A finger grip is needed for the main switch on the roof of an underwater boat's tower.
- The switch's lever is 2 mm wide and 3 mm long, and stands 2 mm above the roof. It slides 4 mm fore and aft against a 4 N detent.
- It moves in a roof slot of 2.6 x 7.6 mm, which the grip should cover in both positions to keep sand out.
- An indicator lamp, 5 mm across, stands 21 mm ahead of the slot's middle and must stay visible.
- The grip must not rub on the roof.
- Users have wet fingers.
- 3,000 a year; it is fitted last, from above.

Covering the slot sets the size. The lever moves 2 mm either way from the middle, so a grip 13 mm long still reaches 4.5 mm past the middle on its short side, where the slot ends at 3.8 mm. At 4.2 mm wide it overlaps each side by 0.8 mm. Its round ends still cover the slot's corners.

It is moulded in ABS, parted at the underside, with 2 degrees of draft. A socket of 2.2 x 3.2 mm and 1.8 mm deep takes the lever with 0.1 mm of glue all round. The lever bottoms in it, which holds the knob 0.2 mm off the roof.

The height of 2.8 mm leaves 1 mm of plastic above the lever and an edge for a wet finger to push. The top edge is rounded by 1 mm. At its foremost the knob stays 10 mm behind the lamp.

The model, in build123d:

```python
"""Switch knob."""

from build123d import *

BOND = 0.1  # cement line
BASE = (Align.CENTER, Align.CENTER, Align.MIN)
TOWER_TOP = 68
LEVER_W, LEVER_L = 2, 3
LEVER_TOP = 70
KNOB_SIZE = (4.2, 13, 2.8)  # behind the indicator

width, length, high = KNOB_SIZE
with BuildPart() as knob:
    with BuildSketch():
        SlotOverall(length, width, rotation=90)
    extrude(amount=high, taper=2)
    fillet(knob.faces().sort_by(Axis.Z)[-1].edges(), 1)
    Box(LEVER_W + 2 * BOND, LEVER_L + 2 * BOND, LEVER_TOP - TOWER_TOP - 0.2, align=BASE, mode=Mode.SUBTRACT)

result = knob.part
```
